An over-centre lever locks a drone's arm, and this catch keeps the lever from being knocked open. A finger releases it by pressing a trigger up toward the lever, through 12°.

Take the catch's pivot as datum, first number toward the arm, second up.

- Pivot: a 4 mm pin across a lever slot 8.4 mm wide. The slot's roof is 5.8 mm above the pin.
- Spring: 5 mm outside, 13.8 mm long as fitted, about 6 N. Its upper end sits in the lever at (-14, 7.8) and it pushes down.
- Collar: face at -2, with a notch 3.5 mm deep from 18.5 to 24.5 mm below the pin. The lever comes down onto it, and the catch must snap in by itself.

Someone pulling the shut lever with 100 N loads the hook with about 170 N. Dirt and daily washing. 1,200 a year, four per craft.

Everything the catch does happens in one plane, so it is a flat profile. It is cut by laser from 8 mm 7075 plate, which leaves 0.4 mm in the lever's slot. Only the pin hole, reamed to 4.1 mm, and the spring's seat are drilled.

The hook reaches 3 mm into the notch and stands 0.3 mm under its upper edge. Its nose slopes below, so the collar pushes it back as the lever closes.

The stem is 4.6 mm thick. The hook's load acts 4.2 mm beside its middle and bends it: 170 × 4.2 / 28 mm³ = 25 MPa. The straight pull adds 170 / 37 mm² = 5 MPa, which makes 30 MPa.

The trigger runs back 21 mm from the pin, under the lever. Its 5.6 mm seat is 1.5 mm deep and keeps the spring in place. A toe and a heel above the pin meet the slot's roof at either end of the 12°, so no separate stops are needed.

The model, in FreeCAD:

```python
"""Latch catch."""

import FreeCAD as App
import Part
from FreeCAD import Vector
from math import cos, radians, tan

CRADLE_OUT = -43
LATCH_PLAY = 0.1
TONGUE_T = 8
CATCH_AT, CATCH_PIN_D, CATCH_ROOF, CATCH_BITE, CATCH_NOTCH, CATCH_NOTCH_W = (-41, 36.5), 4, 42.3, 3, (15, 6, 3.5), 15
CATCH_SPRING = (0.6, 5)
CATCH_SPRING_V, CATCH_SPRING_W, TRIGGER_W = -55, (30.5, 44.3), 32  # between the floors of its seats
CATCH_OPEN = 12
X = Vector(1, 0, 0)
Z = Vector(0, 0, 1)


def outline(corners, x):
    """A face at x through corners (y, z) or (y, z, radius)."""
    spots = [Vector(x, c[0], c[1]) for c in corners]
    rounds = []
    for before, here, after, corner in zip(spots[-1:] + spots, spots, spots[1:] + spots[:1], corners):
        radius = corner[2] if len(corner) > 2 else 0
        if not radius:
            rounds.append((here, None, here))
            continue
        a, b = (here - before).normalize(), (after - here).normalize()
        half = a.getAngle(b) / 2
        start, end = here - a * (radius * tan(half)), here + b * (radius * tan(half))
        middle = here + (b - a).normalize() * (radius / cos(half) - radius)
        rounds.append((start, middle, end))
    edges = []
    for (_, _, last), (start, middle, end) in zip(rounds[-1:] + rounds, rounds):
        edges.append(Part.LineSegment(last, start).toShape())
        if middle is not None:
            edges.append(Part.Arc(start, middle, end).toShape())
    return Part.Face(Part.Wire(edges))


SPRING_SEAT_D = CATCH_SPRING[1] + 0.6
CATCH_HOOK_W = CATCH_NOTCH_W + CATCH_NOTCH[1] / 2 - 0.3
heel = App.Placement(Vector(0, *CATCH_AT), App.Rotation(X, CATCH_OPEN)).multVec(Vector(0, -6, CATCH_ROOF - CATCH_AT[1]))
CATCH_HEEL = (heel.y, heel.z)
CATCH_OUTLINE = [(-33, CATCH_ROOF), (-35, CATCH_ROOF), CATCH_HEEL, (-48, TRIGGER_W, 2), (-62, TRIGGER_W, 1.5), (-62, 27.5, 1.5), (-48, 27.5, 3), (-48, 12.5, 1.5), (-45.5, 12.5),
                 (CRADLE_OUT + CATCH_BITE, CATCH_HOOK_W - 1), (CRADLE_OUT + CATCH_BITE, CATCH_HOOK_W), (CRADLE_OUT - 0.4, CATCH_HOOK_W), (CRADLE_OUT - 0.4, 28, 3), (-33, 34, 3)]


def make_latch_catch():
    """A trigger under the lever. Its hook rides down the collar's face into the notch; its toe and heel stop on the lever.
    The origin is on the arm's axis, y toward the arm and z up: the pin, the brief's datum, is at y = -41, z = 36.5."""
    part = outline(CATCH_OUTLINE, -TONGUE_T / 2).extrude(X * TONGUE_T)

    # pin hole, countersunk on the +x side
    sink = (CATCH_PIN_D + 0.8) / 2
    part = part.cut(Part.makeCylinder((CATCH_PIN_D + LATCH_PLAY) / 2, TONGUE_T + 2, Vector(TONGUE_T / 2 + 1, *CATCH_AT), -X))
    part = part.cut(Part.makeCone(sink, 0, sink, Vector(TONGUE_T / 2, *CATCH_AT), -X))

    # spring seat, with the drill's tip below its floor
    r = SPRING_SEAT_D / 2
    floor = CATCH_SPRING_W[0]
    part = part.cut(Part.makeCylinder(r, TRIGGER_W - floor, Vector(0, CATCH_SPRING_V, TRIGGER_W), -Z))
    part = part.cut(Part.makeCone(r, 0, r * tan(radians(31)), Vector(0, CATCH_SPRING_V, floor), -Z))
    return part.removeSplitter()


result = make_latch_catch()
Part.show(result)
```
